Swinging over a sextant's frame, this arm carries the index mirror at its pivot and the reading and drive gear at its far end. From the pivot centre, with the arm along -y, it takes a 5.98 mm spigot with M2 screws at ±(0.3, 6.7), a half-round mirror foot of 19.5 mm radius with M3 screws at (10.4, 9.6) and (9.6, -10.4), a 9 mm magnifier post on an M3 screw from below at (0, -99), and a drive housing with M3 screws at (±16.5, -153.5). The housing's slot is 4.3 mm high, runs from y -142.5 to -157.5 and also holds the 0.8 mm root of a 25 mm wide vernier, which slopes down through the arm to radius 134.2 over a scale that begins at radius 130; a hand may push the end with 50 N while a stop holds the arm 65 mm from the pivot, in salt air, on 600 instruments a year.

Everything mounts on two parallel faces, so the arm can be a flat plate: 3 mm brass sheet, laser cut, with the pivot's hole reamed, the six M2 and M3 holes tapped and the post's hole countersunk afterwards. With the vernier's root it fills 3.8 mm of the 4.3 mm slot.

A 44 mm disc carries the mirror foot. The shank is 17 mm wide. With 50 N at the far end of the housing, about 164 mm out, the stress at the stop is 50 x 99/(3 x 17²/6) = 34 MPa.

The plate flares to a 40 mm foot, because the housing screws lie 33 mm apart and a 26 x 19 mm window must pass the vernier and show the scale. That leaves a 7 mm bar on each side. The post's screw is countersunk from below, so nothing stands proud toward the frame.

The model, in CadQuery:

```python
"""Index arm. Heights count from the frame's face, 0.5 mm under the arm."""

import cadquery as cq

MIRROR_SET = 2.5  # index mirror to arm
ARM_Z, ARM_T, ARM_W, DISC_R = 0.5, 3, 17, 22
FOOT_W, FOOT_FLARE, FOOT_START, FOOT_END = 40, 104, 119, 157
WINDOW_W, WINDOW_START = 26, 123.5
JOURNAL = 6
FLANGE_SCREW_R = 6.7
BOX_START = 142.5
BOX_SCREWS = [(-16.5, -153.5), (16.5, -153.5)]
POST_Y = 99
POST_SINK = 6.8  # for an ISO 10642 M3 head
FOOT_SCREWS = [(-10, -10), (-10, 10)]
CLEAR = {2: 2.2, 3: 3.2, 4: 4.5}  # clearance holes; the post's screw takes M3's


def xy(place, point=(0, 0)):
    return (place * cq.Location((*point, 0))).toTuple()[0][:2]


MIRROR = cq.Location((0, 0, 0), (0, 0, 1), 180 - MIRROR_SET)  # on the arm
FLANGE_SCREWS = [xy(MIRROR, (0, side * FLANGE_SCREW_R)) for side in (-1, 1)]  # from below, through the pivot's flange
ARM_TAPPED = {3: BOX_SCREWS + [xy(MIRROR, p) for p in FOOT_SCREWS], 2: FLANGE_SCREWS}


def upright_edges(body, low, high):
    """The vertical edges between two corners (x, y)."""
    box = cq.selectors.BoxSelector((*low, ARM_Z), (*high, ARM_Z + ARM_T))
    return body.edges("|Z").edges(box)


plan = cq.Workplane("XY", origin=(0, 0, ARM_Z))

# corners (x, y) or (x, y, fillet radius)
half = [(ARM_W / 2, 0), (ARM_W / 2, -FOOT_FLARE, 4), (13, -113.5, 15), (FOOT_W / 2, -FOOT_START, 1), (FOOT_W / 2, -FOOT_END, 1)]
corners = [c[:2] for c in half] + [(-c[0], c[1]) for c in half[::-1]]
arm = plan.polyline(corners).close().extrude(ARM_T)
for x, y, r in half[1:]:
    arm = upright_edges(arm, (-x - 0.1, y - 0.1), (x + 0.1, y + 0.1)).fillet(r)

arm = arm.union(plan.circle(DISC_R).extrude(ARM_T))
arm = upright_edges(arm, (-ARM_W, -DISC_R), (ARM_W, -1)).fillet(6)

window = (
    plan.center(0, -(WINDOW_START + BOX_START) / 2)
    .rect(WINDOW_W, BOX_START - WINDOW_START)
    .extrude(ARM_T)
    .edges("|Z")
    .fillet(0.5)
)
arm = arm.cut(window)

arm = arm.pushPoints([(0, 0)]).circle(JOURNAL / 2).cutThruAll()
for d, places in ARM_TAPPED.items():
    arm = arm.pushPoints(places).circle(d / 2).cutThruAll()

result = (
    arm.faces("<Z")
    .workplane(origin=(0, -POST_Y, ARM_Z))
    .cskHole(CLEAR[3], POST_SINK, 90)
)
```
